The roof closes the top of a toy truck's cab and is where a child leans. Positions are from the back wall's rear face, and down from the cab sides' top edge.

- It fits between two cab sides, 40 mm apart.
- The back wall is 8 mm thick, and its top is 7 mm down.
- One 2 mm nail comes through each side, 13 mm forward and 4.5 mm down, and reaches 15 mm in.
- The sides' outline has a 4 mm radius at the top rear corner. Its top is straight to 21 mm forward, then falls in a 38 mm radius. Nothing may stand above it.
- Load: 100 N downward.
- Quantity: 20,000 a year.

The load crosses from one cab side to the other, so the grain does too. Beech strip is cut into pieces 26 x 40 x 10 mm, routed, drilled and varnished. The ends and the rebate are kept free of varnish, because glue needs bare wood.

With 100 N in the middle of the 40 mm span, the bending is 1 N m. The full-depth part of the section alone keeps that under 4 MPa.

A rebate 8 mm long and 3 mm deep sits over the back wall. It locates the roof and gives the glue a corner to hold. The ends are end grain, which takes glue less well, so the nails back it up in 1.5 mm pilots 15 mm deep.

The top rear edge has the 4 mm radius of the sides. Both front edges are rounded to 4 mm too, which keeps the front under the sides' falling curve and is kind to fingers that reach into the cab.

CAD program (CadQuery, mm):

```python
"""Roof.

The origin is the middle of the block: 13 mm forward of the back wall's rear face
and 5 mm below the cab sides' top edge. +X is forward, +Z is up.
CAB_TOP and ROOF_Z are heights from the floor under the truck.
"""

import cadquery as cq

WIDTH = 40  # chassis, nose, back wall, roof and trailer
CAB_TOP = 105
WALL_T = 8
ROOF_LONG, ROOF_T, ROOF_R = 26, 10, 4
REBATE = 3  # the back wall stands this deep in the roof
ROOF_Z = CAB_TOP - ROOF_T / 2
SIDE_EDGE_R = 1
NAIL_HEAD_D = 7
PILOT_D = 1.5
PILOT_DEEP = 15
NAIL_IN = SIDE_EDGE_R + NAIL_HEAD_D / 2  # from the cab side's edge: the whole head lies on the flat

rebate = (
    cq.Workplane("XY")
    .box(WALL_T, WIDTH, REBATE, centered=(True, True, False))
    .translate(((WALL_T - ROOF_LONG) / 2, 0, -ROOF_T / 2))
)

roof = (
    cq.Workplane("XY")
    .box(ROOF_LONG, WIDTH, ROOF_T)
    .edges("|Y and (>X or (<X and >Z))")
    .fillet(ROOF_R)
    .cut(rebate)
)
for side in ("<Y", ">Y"):
    roof = (
        roof.faces(side)
        .workplane(origin=(0, 0, CAB_TOP - NAIL_IN - ROOF_Z))
        .hole(PILOT_D, PILOT_DEEP)
    )

result = roof
```
